Background: a robot arm hangs on the end of a steel cabinet. Its mounting plate is welded between two cross members, and this is the lower one.

Requirements:
- Fits between two corner posts that stand 700 mm apart and are 80 mm deep. Its outer face is flush with theirs.
- The mounting plate, 316 mm wide and 24 mm thick, stands on its top face, centred. The plate's front is 7 mm outside the brace's outer face.
- Below the plate's lower edge there are 42 mm of height before the fixing holes of panel sockets.
- The plate pushes or pulls it horizontally with 2.1 kN, and presses down with up to 0.8 kN.
- It should give less than 0.3 mm horizontally.
- A saddle for the arm's cable is held on the inner face by one M3 screw, 16 mm from the middle.
- Quantity: 200 a year.

The main load is horizontal, so a rectangular tube lies flat: 60 mm deep along the push, 40 mm high to stay inside the 42 mm. Turned the other way, the same section would have half the stiffness and wouldn't fit.

With 5 mm walls, 2.1 kN at mid-span bends it by under 0.2 mm, even if the posts only hold its ends like hinges. The bending stress is about 30 MPa, and the weight adds about 15 MPa. S235 has ample margin, so stiffness sets the size.

The tube is sawn to 700 mm and welded at both ends. Its wall also takes the M3 thread for the cable saddle directly, with ten turns, so no nut is needed inside.

The model, in CadQuery:

```python
"""Brace. The origin is the tube's centre; x points toward its inner face, and z up."""

import cadquery as cq

WIDTH = 870
SHEET = 2
SIDE = WIDTH / 2
INNER = SIDE - SHEET
FRAME_PLAY = 3  # between the welded frame and the sheets that wrap round it
FRAME_SIDE = INNER - FRAME_PLAY
POST = 80
SILL_W = 60
SILL_H = 40
FRAME_WALL = 5
TUBE_R = 7.5
CABLE_HOLE = (-25, 560)

END_SPAN = 2 * (FRAME_SIDE - POST)


def box_tube(w, h, length, r=TUBE_R, wall=FRAME_WALL):
    outer = cq.Workplane("XY").box(w, length, h).edges("|Y").fillet(r)
    bore = (
        cq.Workplane("XY")
        .box(w - 2 * wall, length, h - 2 * wall)
        .edges("|Y")
        .fillet(r - wall)
    )
    return outer.cut(bore)


def make_brace():
    hole = (
        cq.Workplane("YZ", origin=(SILL_W / 2, CABLE_HOLE[0] + 9, 0))
        .circle(3 / 2)
        .extrude(-FRAME_WALL)
    )
    return box_tube(SILL_W, SILL_H, END_SPAN).cut(hole)


result = make_brace()
```
